The head of our wooden robot is a small box that the buyer presses together round one upright plate. That plate is your part. It joins the head to the body, carries the box, and shows outside as two ears and a leaning antenna with a ball.

Heights count from the deck's top, x from the middle.

- Deck: 2 mm thick, slot 7.9 x 1.95 along x, centred.
- Head sides: 2 mm plates centred at x ±13.5, from 8.5 to 28.5 high. Each has an upright slot, 8.9 x 1.95, centred at 18.5, and is pushed on from outside.
- Cap: 2 mm plate that lies on the sides at 28.5, slot 11.9 x 1.95 along x, centred. It comes down over the antenna.

Keep the top under 55 mm. Allow a 9 N push from the front, 18.5 mm above the deck. No glue or tools. Keep it light, since it sits high on a walking toy. 50,000 a year, for indoor use.

One plate can be neck, frame, ears and antenna at once, which saves the buyer four small joints. It's 2 mm plywood, cut by laser.

There are two weak places: the rim under the window, of which more below, and where the plate enters the deck. The tab is 8 mm wide, so the push gives 9 x 18.5 / (8 x 2² / 6) = 31 MPa in bending. That is near what thin plywood bears along its face grain, so I don't narrow it. Across that grain little more than the middle ply works, and the tab would snap well below 9 N. So the part must be laid out on the sheet with its face grain upright, from neck to antenna. The tab is 4 mm long and goes right through the deck, and a 10 mm neck stands on top.

The ears are 9 mm high where the sides sit and taper to 6 mm at their tips, so the sides slide on easily and tighten at the root. The antenna's foot is 12 mm wide and grips the cap. Its ball is 8.5 mm across and passes through the cap's slot while the cap is held 2 to 3 mm toward the ball's side; below the ball, the cap slides back to the middle. The stem is about 5 mm wide, with rounded corners.

A window of 18 x 13 mm lightens the middle and leaves a 3.5 mm rim. Under the window that rim runs across the face grain, and it's too weak. Each ear takes half the push, 8.5 mm outside the neck's edge, which gives the rim up to 4.5 x 8.5 / (3.5 x 2² / 6) = 16 MPa, and across the grain thin plywood bears only some 7 to 10. So the part as drawn misses the 9 N push, and the window must be left out. The same bending then spreads over the full 20 mm of height, at about 3 MPa, and the head gains only 0.2 g. The top is at 47.75 mm.

The model, in FreeCAD:

```python
"""Head core. Neck, ears and antenna in one plate, drawn lying flat: Y is the height above the deck's top, Z the thickness."""

import FreeCAD as App
import Part
from FreeCAD import Vector

PLY = 2.0
GRIP = 0.1  # the neighbours' slots are this much shorter than their tabs, and half as much narrower; here only a margin for picking the stem's corners
TAB = 8.0
EDGE_TAB_R = 0.5
BAY_R = 3.0
NECK_W, NECK_H = 10.0, 8.5
NECK_TAB_L = 2 * PLY
HEAD_W = 29.0
HEAD_H = 20.0
HEAD_TOP = NECK_H + HEAD_H
EAR_TOP, EAR_ROOT, EAR_TIP, EAR_L = 23.0, 9.0, 6.0, 5.0
CORE_RIM = 3.5  # round the window that lightens the head; the window must go, since the rim under it is too weak for the push
ANTENNA_FOOT, ANTENNA_HEEL = 12.0, 1.0
ANTENNA_BALL, ANTENNA_BALL_D = (3.5, 13.0), 8.5  # from the middle of the cap's top
ANTENNA_BACK, ANTENNA_WAIST, ANTENNA_THROAT = (0.5, 12.0), (2.5, 5.5), (4.5, 10.0)
ANTENNA_BLEND = 1.5


def upright(shape):
    """The edges that run through the thickness."""
    return [e for e in shape.Edges if abs(e.CenterOfMass.z - PLY / 2) < 1e-4]


def span(x0, x1, y0, y1):
    """A rectangular plate between two pairs of edges."""
    return Part.makeBox(x1 - x0, y1 - y0, PLY, Vector(x0, y0, 0))


def plate(points, y=0):
    """A plate with the given corners, raised by y."""
    corners = [Vector(px, py + y, 0) for px, py in points]
    return Part.Face(Part.makePolygon(corners + corners[:1])).extrude(Vector(0, 0, PLY))


def tab(width, length, radius, way):
    """A tab that stands on an edge and points the given way, with rounded corners."""
    outline = span(0, length, -width / 2, width / 2)
    if radius:
        outline = outline.makeFillet(radius, [e for e in upright(outline) if e.CenterOfMass.x > length / 2])
    return outline.rotated(Vector(0, 0, 0), Vector(0, 0, 1), way)


inner, outer, foot = HEAD_W / 2 - PLY, HEAD_W / 2, ANTENNA_FOOT / 2
ear = [(inner, EAR_TOP - EAR_ROOT), (outer, EAR_TOP - EAR_ROOT), (outer + EAR_L, EAR_TOP - EAR_TIP), (outer + EAR_L, EAR_TOP), (inner, EAR_TOP)]
antenna = [(-foot, -PLY), (foot, -PLY), (foot, ANTENNA_HEEL), ANTENNA_WAIST, ANTENNA_THROAT, ANTENNA_BACK, (-foot, ANTENNA_HEEL)]

# the ball's seam is turned into the stem, so that its rim stays in one piece
centre = Vector(ANTENNA_BALL[0], HEAD_TOP + PLY + ANTENNA_BALL[1], 0)
ball = Part.makeCylinder(ANTENNA_BALL_D / 2, PLY, centre).rotated(centre, Vector(0, 0, 1), -120)

core = span(-inner, inner, NECK_H, HEAD_TOP).multiFuse([
    span(-NECK_W / 2, NECK_W / 2, 0, NECK_H),
    tab(TAB, NECK_TAB_L, EDGE_TAB_R, -90),
    plate(ear),
    plate([(-x, y) for x, y in reversed(ear)]),
    plate(antenna, HEAD_TOP + PLY),
    ball,
]).removeSplitter()

stem = [e for e in upright(core) if ANTENNA_HEEL + GRIP < e.CenterOfMass.y - HEAD_TOP - PLY < ANTENNA_BALL[1] - GRIP]
core = core.makeFillet(ANTENNA_BLEND, stem)

window = span(-inner + CORE_RIM, inner - CORE_RIM, NECK_H + CORE_RIM, HEAD_TOP - CORE_RIM)
window = window.makeFillet(BAY_R, upright(window))

result = core.cut(window)
Part.show(result)
```
